Steering blade for a toy bird that flies at about 4 m/s. Datum: where the actuator's axis crosses the upright hinge line; x aft, y up.

What surrounds it:
- The actuator's coil, a ring of 3.25 mm radius about the datum, reaching x = 2 mm.
- Its lever, a fork with a 1.0 mm gap, open from x = 3.5 to 7 mm at y = 0. It holds the blade.
- A fin ahead, 2 mm thick, ending 1.2 mm short of the hinge line, up to y = 10.4 mm.
- Two hinge tapes, 2.5 mm wide, at y = 4.9 and 7.5 mm, with 3.5 mm of lap on the blade.
- A V notch in the tailplane below, 13 mm to each side at x = 17 mm.

It must swing 30° each way. The actuator gives 0.034 mN m, and the tapes take a quarter of that at full throw. Inertia should be low. 200,000 a year.

About 0.025 mN m is left for the air at full throw, and that limits the blade. At 4 m/s the pressure is 9.6 Pa. An area of 2.7 cm² with its centre of pressure 7 mm aft needs 0.018 mN m, so it fits with some reserve.

The fork's gap fixes the thickness at 1 mm. Foam sheet keeps the inertia low, and a steel-rule die cuts it in one stroke.

The area sits high, up to y = 19.2 mm, since the tailplane's notch limits what can go below. Above the coil the front edge comes to 0.6 mm from the hinge line, which gives the tapes their lap. Beside the coil it steps back to x = 3.5 mm, where it meets the bottom of the fork and stays clear of the ring. The two rear corners are rounded at 2.5 mm.

CAD program (build123d, mm):

```python
"""Rudder. X aft of the hinge, Y up. The brief's datum, on the actuator's axis, lies at Y = COIL_Z here."""

from build123d import *

FIN_T = 2
FIN_GAP = 1.2
RUDDER_T = 1
RUDDER_GAP = FIN_GAP * RUDDER_T / FIN_T
RUDDER_EDGE = [(RUDDER_GAP, 28.5), (17, 37.5), (17.5, 17)]  # aft of the hinge
COIL_Z = 16.6
COIL_D = 6.5
FORK = (3, 7)

step = COIL_Z + COIL_D / 2 + 0.4
with BuildPart() as rudder:
    with BuildSketch() as blade:
        Polygon((RUDDER_GAP, step), (FORK[0] + 0.5, step), (FORK[0] + 0.5, COIL_Z - 2.2), *RUDDER_EDGE[::-1], align=None)
        fillet(blade.vertices().sort_by(Axis.X)[-2:], 2.5)
    extrude(amount=RUDDER_T / 2, both=True)

result = rudder.part
```
